A toothed belt turns round an idler at the tip of a robot's beam. The yoke holds the idler and lets the belt be tightened. Datum: idler axis, upright; y toward the drive.

- Idler: 49 mm over its flanges, 18 mm wide. Bearings and spacers on its pin stack to 19 mm.
- Pin: steel, 8 mm diameter, 24 mm long, must not wander.
- Slot in the beam: 24.5 mm high. The yoke slides in it along y and must not turn.
- End plate's inner face at y = −52.5. An M6 screw comes through it on the belt's centre line, its tip at y = −32.5. A 3 mm lock nut lies against the plate.
- Belt pull: 500 N in all.
- Allow 4 mm of tightening.

The slot gives 24.5 mm of height. The yoke takes 24, so it slides freely but can't turn. The 19 mm stack leaves two lugs of 2.5 mm. That looks thin, but the pin presses on them with only 500/(2 × 2.5 × 8) = 12.5 MPa, which 6061 aluminium bears easily.

The block is 26 mm wide and milled from the side. Both lugs are then reamed in line, 0.02 mm under size, so the pin presses in and stays square to the belt.

Behind the idler a 15 mm base takes the M6 thread, with 12.5 mm engaged at the start. The gap's floor lies 30 mm from the axis, 5.5 mm clear of the flanges, so the screw's tip can come through as the belt is tightened. The back at y = −45 leaves 4.5 mm to the lock nut for that travel.

CAD program (build123d, mm):

```python
"""Idler yoke. Carries the idler; the tension screw draws it toward the end plate."""

import math
from collections import namedtuple
from functools import cache
from build123d import *

PLATEN_Z = 190  # the robot's foot stands this high above zero
FOOT_T = 15
COLUMN_H = 255
FLANGE_T = 10
FLANGE_Z = FOOT_T + COLUMN_H
SUPPORT_Z = FLANGE_Z + 2 * FLANGE_T
SUPPORT_H = 125
TOP_T = 15
BEAM_H = 90
BEAM_Z = SUPPORT_Z + SUPPORT_H + TOP_T
STRIP_T = 10
DECK_Z = BEAM_Z + BEAM_H + STRIP_T
Guide = namedtuple("Guide", "size high waist m hole head sink top gap wide long body bx by deep")
GUIDE_20 = Guide(20, 17.5, 14.6, 5, 6, 9.5, 8.5, 30, 4.6, 44, 77.5, 50.5, 36, 32, 6)
CARRIAGE_T = 15
CARRIAGE_Z = DECK_Z + GUIDE_20.top + CARRIAGE_T
KICK_X = 660
KICK_H = 200
KICK_Y0 = -910
KICK_Z = CARRIAGE_Z + KICK_H / 2
KICK_END_T = 10
BELT_U, BELT_V = -32, -48
BEARING_608, SHIM_T, SPACER_T = (8, 22, 7), 1, 2
YOKE_W = 26
YOKE_H = 24
YOKE_BACK = 45
YOKE_NOSE = 10
YOKE_BASE = 15
YOKE_GAP = 2 * (BEARING_608[2] + SPACER_T) + SHIM_T
PITCH = {3: 0.5, 4: 0.7, 5: 0.8, 6: 1, 8: 1.25, 10: 1.5, 12: 1.75, 16: 2}
CORE = {3: 2.5, 4: 3.3, 5: 4.2, 6: 5, 8: 6.8, 10: 8.5}
CLEAR = {3: 3.4, 4: 4.5, 5: 5.5, 6: 6.6, 8: 9, 10: 11, 12: 13.5, 16: 18}
COUNTERBORE = {4: 8, 5: 10, 6: 11, 8: 15}
CAP_HEAD = {3: 5.5, 4: 7, 5: 8.5, 6: 10, 8: 13, 10: 16, 16: 24}
BUTTON_HEAD = {3: (5.7, 1.65), 4: (7.6, 2.2), 5: (9.5, 2.75), 6: (10.5, 3.3)}
SOCKET = {3: 2.5, 4: 3, 5: 4, 6: 5, 8: 6, 10: 8, 16: 14}
SMALL_SOCKET = {3: 2, 4: 2.5, 5: 3, 6: 4, 8: 5}
FLATS = {4: 7, 5: 8, 6: 10, 8: 13, 10: 16, 12: 18}
PRESS = 0.02
LEAD_IN = 0.5
RIGHT = (1, 0, 0)
BACK = (0, 1, 0)
FRONT = (0, -1, 0)
UP = (0, 0, 1)
HANG = (Align.CENTER, Align.CENTER, Align.MAX)


def spot(x, y, z, up=UP, along=None):
    """A place whose z points along up."""
    return Location(Plane((x, y, z), x_dir=along or (BACK if up[0] else RIGHT), z_dir=up))


def at(x, y, z, up=UP, along=None):
    """A place in the robot."""
    return spot(x, y, z + PLATEN_Z, up, along)


def within(place, places):
    """Places in the robot, as the piece that stands at place has them."""
    return [place.inverse() * other for other in places]


def lower(places, depth):
    return [place * Pos(0, 0, -depth) for place in places]


def rod(d, z0, z1, place=Location(), mode=Mode.ADD):
    with Locations(place * Pos(0, 0, (z0 + z1) / 2)):
        Cylinder(d / 2, abs(z1 - z0), mode=mode)


def drill(places, d, deep):
    with Locations(*places):
        Cylinder(d / 2, deep, align=HANG, mode=Mode.SUBTRACT)


def countersink(places, d, mouth):
    with Locations(*places):
        Cone(d / 2, mouth / 2, (mouth - d) / 2, align=HANG, mode=Mode.SUBTRACT)


def seat(places, d, deep):
    """A reamed or bored hole with its lead-in."""
    drill(places, d, deep)
    countersink(places, d, d + 2 * LEAD_IN)


def tap(places, m, deep):
    """A blind thread, with the core hole two pitches deeper."""
    drill(places, m, deep)
    drill(places, CORE[m], deep + 2 * PITCH[m])


def outline(points, plane=Plane.XY, radius=0):
    """A closed outline. A point's third number, or else radius, rounds its corner."""
    with BuildSketch(plane) as sketch:
        Polygon(*[point[:2] for point in points], align=None)
        for x, y, r in [(*point, radius)[:3] for point in points]:
            if r:
                fillet(sketch.vertices().sort_by_distance((x, y, 0))[0], r)
    return sketch.sketch


def hexagon(flats, z0, z1, mode=Mode.ADD):
    with BuildSketch(Plane.XY.offset(z0)) as sketch:
        RegularPolygon(flats / 2, 6, major_radius=False)
    extrude(sketch.sketch, z1 - z0, mode=mode)


CAP = "ISO4762"
BUTTON = "ISO7380"
FLUSH = "ISO10642"


class Screws:
    """A set of like screws: where their heads bear, how much they clamp, and how deep they are sunk."""

    def __init__(self, kind, m, length, grip, seats, sink=0):
        self.kind, self.m, self.length, self.grip, self.seats, self.sink = kind, m, length, grip, seats, sink

    @property
    def screw(self):
        return make_screw(self.kind, self.m, self.length)

    def holes(self, place):
        """Cuts their clearance holes in the piece that stands at place."""
        seats = within(place, self.seats)
        drill(seats, CLEAR[self.m], self.grip)
        if self.sink:
            drill(lower(seats, -self.sink), COUNTERBORE[self.m], self.sink)
        if self.kind == FLUSH:
            countersink(seats, CLEAR[self.m], 2.24 * self.m)

    def threads(self, place, through=0):
        """Cuts their threads, blind or through a wall."""
        mouths = lower(within(place, self.seats), self.grip)
        if through:
            drill(mouths, self.m, through)
        else:
            tap(mouths, self.m, math.ceil(self.length - self.grip + 1.5 * PITCH[self.m]))


KICK_END_AT = at(KICK_X, KICK_Y0, KICK_Z)
KICK_TIP_SCREW, TENSION_SCREW = [Screws(CAP, 6, 30, KICK_END_T, [KICK_END_AT * spot(BELT_U, -KICK_END_T, v, FRONT)]) for v in (-BELT_V, BELT_V)]


@cache
def make_screw(kind, m, length):
    with BuildPart() as screw:
        rod(m, -length, 0)
        chamfer(screw.edges().group_by(Axis.Z)[0], 0.1 * m if m < 6 else 0.6)
        if kind == CAP:
            rod(CAP_HEAD[m], 0, m)
            chamfer(screw.edges().group_by(Axis.Z)[-1], 0.08 * m)
            hexagon(SOCKET[m], 0.45 * m, m, Mode.SUBTRACT)
        elif kind == BUTTON:
            d, high = BUTTON_HEAD[m]
            with BuildSketch(Plane.XZ):
                with BuildLine():
                    Polyline((0.4 * m, high), (0, high), (0, 0), (d / 2, 0), (d / 2, 0.15 * high))
                    RadiusArc((d / 2, 0.15 * high), (0.4 * m, high), -0.6 * d)
                make_face()
            revolve(axis=Axis.Z)
            hexagon(SMALL_SOCKET[m], 0.3 * high, high, Mode.SUBTRACT)
        elif kind == FLUSH:
            Cone(m / 2, 1.12 * m, 0.62 * m, align=HANG)
            hexagon(SMALL_SOCKET[m], -0.4 * m, 0, Mode.SUBTRACT)
        else:
            hexagon(FLATS[m], 0, 0.625 * m)
    return screw.part


floor, z, gap = YOKE_BASE - YOKE_BACK, YOKE_H / 2, YOKE_GAP / 2
with BuildPart() as yoke:
    side = [(-YOKE_BACK, -z), (YOKE_NOSE, -z), (YOKE_NOSE, -gap), (floor, -gap, 5.5), (floor, gap, 5.5), (YOKE_NOSE, gap), (YOKE_NOSE, z), (-YOKE_BACK, z)]
    extrude(outline(side, Plane.YZ), YOKE_W / 2, both=True)
    seat([spot(0, 0, z)], BEARING_608[0] - PRESS, YOKE_H)
    drill([spot(0, -YOKE_BACK, 0, FRONT)], TENSION_SCREW.m, YOKE_BASE + 1)

result = yoke.part
```
